- A spacer between a gantry's bridge plate and a flat arm that reaches out over its left edge.
- Origin: the bridge's middle; heights from the plate's top.
- Bridge plate: aluminium, left edge at x = -190, rear edge at y = 510. M6 threads 14.5 deep at x = -165 and -100, y = 448 and 490.
- Arm: 8 mm aluminium with 6.6 mm holes at the same places. M6 x 25 screws come down through it.
- The arm must pass over a bellows clip at the plate's left edge. The clip reaches in to x = -175, is 2 mm thick, and has screw heads up to 6 mm high.
- The arm twists its seat with up to 30 N m, and turns it in its own plane with up to 70 N m.
- 40 a year, in a dusty hall.

The screw heads on the clip stand 6 mm high, so I lift the arm by 8 mm and keep 2 mm of air. The screws then pass 16 mm of arm and pad and still reach 9 mm into the bridge plate.

One plate under all four screws is better than four loose sleeves: it spreads the twist, and nothing is dropped during assembly. It measures 84 x 66 mm. On the left it ends at x = -174.5, half a millimetre from the clip, which is as far as it can go to support the arm. At the rear it stops 8 mm inside the bridge plate's edge.

6061 matches both neighbours, so heat moves all three alike. It is laser-cut from 8 mm plate with its faces left as rolled, and drilled in a jig. The 5 mm corner radii only take off the sharp edges.

The part in build123d (millimetres):

```python
"""Outrigger pad."""

from functools import cache
from build123d import *

CLEAR = {3: 3.4, 4: 4.5, 5: 5.5, 6: 6.6, 8: 9, 10: 11, 12: 13.5, 16: 17.5}
ARM_LIFT = 8
ARM_BOLTS = ((-165, 448), (-165, 490), (-100, 448), (-100, 490))
UP = (0, 0, 1)
RIGHT = (1, 0, 0)
BACK = (0, 1, 0)
HANGING = (Align.CENTER, Align.CENTER, Align.MAX)


def place(origin, z=UP, x=None):
    return Plane(origin=origin, z_dir=z, x_dir=x or (BACK if z[0] else RIGHT)).location


def facing(points, way):
    return [place(p, way) for p in points]


def block(x, y, z, mode=Mode.ADD):
    """A box between the limits x, y and z."""
    with Locations([(sum(x) / 2, sum(y) / 2, sum(z) / 2)]):
        Box(abs(x[1] - x[0]), abs(y[1] - y[0]), abs(z[1] - z[0]), mode=mode)


def drilled(points, way, d, depth):
    """Holes in the face that looks that way."""
    with Locations(*facing(points, way)):
        Cylinder(d / 2, depth, align=HANGING, mode=Mode.SUBTRACT)


@cache
def make_outrigger_pad():
    (x0, y0), (x1, y1) = ARM_BOLTS[0], ARM_BOLTS[-1]
    with BuildPart() as p:
        block((x0 - 9.5, x1 + 9.5), (y0 - 12, y1 + 12), (0, ARM_LIFT))
        fillet(p.edges().filter_by(Axis.Z), 5)
        drilled([(*at, ARM_LIFT) for at in ARM_BOLTS], UP, CLEAR[6], ARM_LIFT)
    return p.part


result = make_outrigger_pad()
```
